- Job: lifts the moving end of a cable chain to its right height above a shelf on a gantry's carriage.
- Datum: midway between two M6 threads in the shelf, 52 mm apart across the chain. The shelf is steel, 6.35 mm thick, and ends 21 mm from the threads toward the links.
- The chain's end bracket is of glass-filled nylon, 92 mm wide with a 4 mm floor. The floor's underside must lie 50.8 mm above the shelf, its two screw holes straight above the threads.
- Along the chain, the bracket's floor reaches 22 mm from the holes toward the links. On the other side a comb for cable ties starts after 9 mm, and ties must pass round its teeth.
- Load: up to 1.8 m of chain and leads carries itself from this end, about 36 N and 33 N m of tipping.
- An emergency stop adds 240 N along the chain, 21 mm above the bracket's underside. 60 a year.

Height and screw places are given, so the choice is between a folded bracket and a solid block. At 60 a year I take the block: 6061 flat bar, sawn and drilled, with no bends to hold to size. In aluminium it weighs 0.39 kg.

Its section is 31.75 mm along the chain and 50.8 high, a stock size that gives the wanted height without milling. It is 92 mm wide, like the bracket.

Two 6.6 mm holes go right through, so one pair of long M6 screws clamps bracket, stool and shelf together. An emergency stop adds 240 N × 72 mm = 17 N m to the 33. Together they tip the block over the shelf's edge, 21 mm from the screws, and ask 2.4 kN of the pair. The screws themselves could hold about 18 kN, but the nylon under their 10.5 mm heads bears only some 60 N/mm² for long. That is 3 kN each, 6 kN for the pair, and creep can take half of it. The 3 kN left still holds the block.

On the comb's side the block ends 9.5 mm from the screws, about where the comb starts, so the ties can still be passed round the teeth.

Toward the links it reaches 22.2 mm, 1.2 past the shelf's edge, and so seats the floor to its end. A 19.05 mm bar with the screws in its middle would weigh 0.23 kg, but it would stop 12.5 mm short of that end. It would tip over its own edge, 9.5 mm from the screws, and ask 5.3 kN of the pair: on so short a foot it would work loose.

The model, in build123d:

```python
"""Chain stool."""

from build123d import *

ON = (Align.CENTER, Align.CENTER, Align.MIN)


def grid(xs, ys):
    return [(x, y) for x in xs for y in ys]


def both(size):
    return (-size, size)


def shifted(points, dx, dy):
    return [(x + dx, y + dy) for x, y in points]


CLEAR = {4: 4.5, 5: 5.5, 6: 6.6, 8: 9, 10: 11, 12: 12.5, 16: 17.5}
LINK_W = 92
END_SCREW_X = 46
END_SCREWS = grid((END_SCREW_X,), both(26))
STOOL_L, STOOL_H = 31.75, 50.8
STOOL_X = 6.35  # from the screws to the block's middle, toward the links (+x): it seats the bracket's floor and leaves the comb free


def cut(points, d, depth, plane=Plane.XY):
    """Round holes from a plane, along its normal."""
    with Locations(plane), Locations(*points):
        Cylinder(d / 2, depth, align=ON, mode=Mode.SUBTRACT)


def strip(length, width, t, *holes):
    with BuildPart() as bar:
        Box(length, width, t, align=ON)
        for kind in holes:
            for d, points in kind.items():
                cut(points, d, t)
    return bar.part


result = Pos(STOOL_X, 0, 0) * strip(STOOL_L, LINK_W, STOOL_H, {CLEAR[6]: shifted(END_SCREWS, -END_SCREW_X - STOOL_X, 0)})
```
